Each of a flying robot's four lift fans hangs on one arm from the central frame. Distances run outward from the robot's centre.

- Fan axis at 271.5 mm; thrust up to 29.4 N upward.
- Frame: two plates 15 mm apart grip the inner end, with M3 bolts through at 72, 93 and 102 mm.
- Fan mount: a tongue 17.7 × 12.8 mm enters the outer end, held by an M3 bolt at 229 mm. A groove in the tongue's side, 6 mm high and 5.5 mm deep, lets the motor wires past. The motor's ring begins at 248 mm.
- A plug of the same section fills the inner end under the bolts.
- Three motor wires, 2.2 mm each, come from a controller on top that ends at 142 mm. They must reach the fan out of sight.
- The cover leaves a notch 22 mm wide.
- Light weight matters; indoor air.
- 160 pieces a year.

A closed section resists both the fan's lift and its twist, and it can hide the wires. Box tube of 20 × 15 mm with 1 mm walls fills the height between the plates and passes the notch. It is aluminium 6061-T6, sawn to 177 mm, from 66 to 243 mm, so it ends short of the motor's ring.

The bending moment is greatest at the outer frame bolt: 29.4 N × 169.5 mm = 5.0 N m. With the 3.4 mm hole taken out of both walls, the section modulus is about 248 mm³ and the stress about 20 MPa, far below the alloy's yield.

The wires enter by a 10 mm hole at 152 mm, in the top wall only. The lower wall stays whole there, and the stress is no higher than at the bolt. On the bare edge of a 1 mm wall, vibration could chafe the wires through and stop a fan in flight. So the hole takes a rubber grommet, with a groove for that wall and a bore of 6 mm for the 4.8 mm bundle. Its rim, at most 14 mm across, lies on the flat of the top wall and clears the controller by 3 mm.

A jig drills all holes in line. The holes and the sawn ends are deburred, paint finishes the tube, and the grommet goes in before the wires.

CAD program (CadQuery, mm):

```python
"""Spar. Along x from the robot's centre."""

import cadquery as cq

FREE_3 = 3.4
SPAR_W = 20
SPAR_H = 15
SPAR_T = 1
SPAR_IN, SPAR_OUT, BOLT_IN, BOLT_MID, BOLT_OUT, BOLT_TIP, WIRE_HOLE, WIRE_HOLE_D = 66, 243, 72, 93, 102, 229, 152, 10


def posts(points, d, z0, z1):
    """Upright bosses, or holes."""
    return cq.Workplane("XY", origin=(0, 0, z0)).pushPoints(points).circle(d / 2).extrude(z1 - z0)


bore = (
    cq.Workplane("YZ", origin=(SPAR_IN, 0, 0))
    .rect(SPAR_W - 2 * SPAR_T, SPAR_H - 2 * SPAR_T)
    .extrude(SPAR_OUT - SPAR_IN)
    .edges("|X")
    .fillet(1)
)
spar = (
    cq.Workplane("YZ", origin=(SPAR_IN, 0, 0))
    .rect(SPAR_W, SPAR_H)
    .extrude(SPAR_OUT - SPAR_IN)
    .edges("|X")
    .fillet(2)
    .cut(bore)
    .cut(posts([(x, 0) for x in (BOLT_IN, BOLT_MID, BOLT_OUT, BOLT_TIP)], FREE_3, -SPAR_H, SPAR_H))
    .cut(posts([(WIRE_HOLE, 0)], WIRE_HOLE_D, 0, SPAR_H))  # takes a rubber grommet, bore 6
)

result = spar
```
